Water that cools a table at 2 kV leaks about 0.7 mA through each of its two hoses, so both hose unions at the rear of this laboratory coater must be tied to earth by one conductor. The unions stand 30 mm apart in a 1.5 mm steel panel; each has 8 mm of M10 thread behind its outer hexagon, and a nut 3 mm thick and 14 mm across flats inside the cabinet. A 0.75 mm2 earth wire arrives from one side, in line with the unions, and is soldered on; we need 200 a year.

The union nuts can clamp the conductor, so it needs no screws of its own. I make it a flat strip of C260 brass, 61 x 18 x 0.8 mm, laser cut, deburred and tinned so that it takes solder readily.

Panel, strap and nut add up to 1.5 + 0.8 + 3 = 5.3 mm, well within the 8 mm of thread. The nut measures 16.2 mm over its corners, so a width of 18 mm supports all of it. Beside each 10.3 mm hole 2 x 3.85 x 0.8 = 6.2 mm2 of brass remains, eight times the wire's section.

The wire's 2 mm eye lies 18 mm from the nearer union. That leaves almost 9 mm between the eye and the nut's corners, so the nut can turn without touching the soldered joint.

The part in CadQuery (millimetres):

```python
"""Bonding strap. Lies under the nuts of both water unions and earths them, and with them the water.
The panel's inner face is z = 0; x is measured from the cabinet's middle, y upward from the bench."""

import cadquery as cq

WATER_UNIONS = [(-76, 232), (-46, 232)]
STRAP_W, STRAP_T, STRAP_EYE = 18, 0.8, (-28, 232)

left, right = WATER_UNIONS[0][0] - STRAP_W / 2, STRAP_EYE[0] + 4

result = (
    cq.Workplane("XY")
    .center((left + right) / 2, STRAP_EYE[1])
    .rect(right - left, STRAP_W)
    .extrude(STRAP_T)
    .edges("|Z")
    .fillet(4)
    .faces(">Z")
    .workplane(origin=(0, 0, 0))
    .pushPoints(WATER_UNIONS)
    .hole(10.3)
    .faces(">Z")
    .workplane(origin=(0, 0, 0))
    .pushPoints([STRAP_EYE])
    .hole(2)
)
```
